Each of an underwater vehicle's two lamps needs a dry housing that stands 1 MPa and passes the heat of 36 W of emitters to the water; that makes 6,000 a year. From the outer face of its glass (47.6 × 30.6 × 3 mm, corner radius 14.8, glued in), a reflector with a 44.1 × 27.1 mm rim, 1.2 mm thick with corner radius 13, hangs directly behind the glass, and the emitter board, 39 × 21 mm with corner radius 10, two M2 screws 31 mm apart and a 5 mm wide notch in its upper edge for the lead, lies against a surface 13 mm back. A sealed M8 × 1 lead fitting with a 13 mm thread enters from behind, 8 mm above the axis, and the hull offers two posts for 2.9 mm screws, 24 mm apart, 24.5 mm back, with their tops 14 mm below the axis.

Heat and pressure both call for metal, and at 6,000 a year a die-cast cup in A380 gives the stepped inside in one shot. The board lies flat on a 4 mm floor with water behind it. Spread over the 700 mm² on which the board bears, 36 W drops about 2 K across it, though more right behind the emitters. Bending under pressure is about 0.5 × 1 × 24.6² / 4² = 19 MPa.

The mouth has a pocket for the glass, which water presses onto its shelf with about 1.3 kN. Below it, a rebate takes the reflector's rim.

A 13 mm boss behind the floor gives the lead fitting its thread. Small bosses back the board's screw holes, so these stay blind with about 2 mm of metal left. A 3 mm lug runs back over the hull's posts.

A380 corrodes in salt water, so the casting is powder-coated. The coat holds back more heat than the metal: 0.08 mm at 0.25 W/m K drops about 16 K over the same 700 mm². Inside, the floor and the threads must be masked, or the board runs as much hotter again. A deep scratch in the coat is its weak spot.

CAD program (CadQuery, mm):

```python
"""Lamp body. A die-cast cup that the water cools; z = 0 is its rim."""

import math
import cadquery as cq

SIDES = (1, -1)  # port, starboard
CLEAR = 3.2
LAMP_WINDOW = (43, 26, 12.5)
LAMP_BODY, LAMP_DEPTH, LAMP_FLOOR = (52, 35, 17), 17, -13
LAMP_GLASS, GLASS_T = (47.6, 30.6, 14.8), 3
LAMP_LUG_Y, LAMP_LUG_T, LAMP_SCREWS = -14, 3, [(-12, -24.5), (12, -24.5)]
LED_SCREW_X = 15.5
LAMP_LEAD_Y = 8
REFLECTOR_RIM = 1.2
LAMP_LEDGE = 0.8
GLAND_L = 13


def tan(angle):
    return math.tan(math.radians(angle))


def peg(d, z0, z1, x, y, draft):
    """A round pin, d across at z0, that narrows towards z1."""
    high = abs(z1 - z0)
    return cq.Solid.makeCone(d / 2, d / 2 - high * tan(draft), high, cq.Vector(x, y, z0), cq.Vector(0, 0, z1 - z0))


def pad(w, h, r, z0, z1, x=0, y=0, draft=1.0):
    """A rounded rectangle, w by h at z0, that narrows towards z1."""
    less = abs(z1 - z0) * tan(draft)
    foot, end = [
        cq.Sketch().rect(w - 2 * k, h - 2 * k).vertices().fillet(max(r - k, 0.2))
        for k in (0, less)
    ]
    return (
        cq.Workplane("XY", origin=(x, y, z0))
        .placeSketch(foot, end.moved(cq.Location(cq.Vector(0, 0, z1 - z0))))
        .loft(ruled=True)
    )


LED_SCREWS, LED_TAPPED, LED_DRILLED = [(s * LED_SCREW_X, 0) for s in SIDES], 4.2, 5.4
LAMP_GLAND_Z = LAMP_FLOOR - GLAND_L


def lamp_room():
    """A rebate for the reflector's rim, and the room under its ledge."""
    (w, h, r), ledge = LAMP_WINDOW, -GLASS_T - REFLECTOR_RIM
    return [
        pad(w + 2 * grow, h + 2 * grow, r + grow, z0, z1, draft=4)
        for grow, z0, z1 in ((0.7, -GLASS_T, ledge), (0.7 - LAMP_LEDGE, ledge, LAMP_FLOOR))
    ]


w, h, r = LAMP_GLASS
body = pad(*LAMP_BODY, 0, -LAMP_DEPTH, draft=3)
body = body.union(peg(13, -LAMP_DEPTH + 1, LAMP_GLAND_Z, 0, LAMP_LEAD_Y, 2))
for x, y in LED_SCREWS:
    body = body.union(peg(6, -LAMP_DEPTH + 1, -LAMP_DEPTH - 3.5, x, y, 2))
body = body.union(
    pad(34, LAMP_LUG_T + 0.15, 0.8, -LAMP_DEPTH + 1, LAMP_SCREWS[0][1] - 4.5, 0, LAMP_LUG_Y + LAMP_LUG_T / 2, 1)
)

body = body.cut(pad(w + 0.3, h + 0.3, r + 0.15, -GLASS_T, 0, draft=-3))
for room in lamp_room():
    body = body.cut(room)

floor = cq.Workplane("XY", origin=(0, 0, LAMP_FLOOR))
body = body.cut(floor.center(0, LAMP_LEAD_Y).circle(8 / 2).extrude(-GLAND_L))  # M8 x 1 for the feedthrough
for d, depth in ((2, LED_TAPPED), (1.6, LED_DRILLED)):
    body = body.cut(
        cq.Workplane("XY", origin=(0, 0, LAMP_FLOOR)).pushPoints(LED_SCREWS).circle(d / 2).extrude(-depth)
    )
body = body.cut(
    cq.Workplane("XZ", origin=(0, LAMP_LUG_Y - 1, 0))
    .pushPoints(LAMP_SCREWS)
    .circle(CLEAR / 2)
    .extrude(-(LAMP_LUG_T + 2))
)

result = body
```
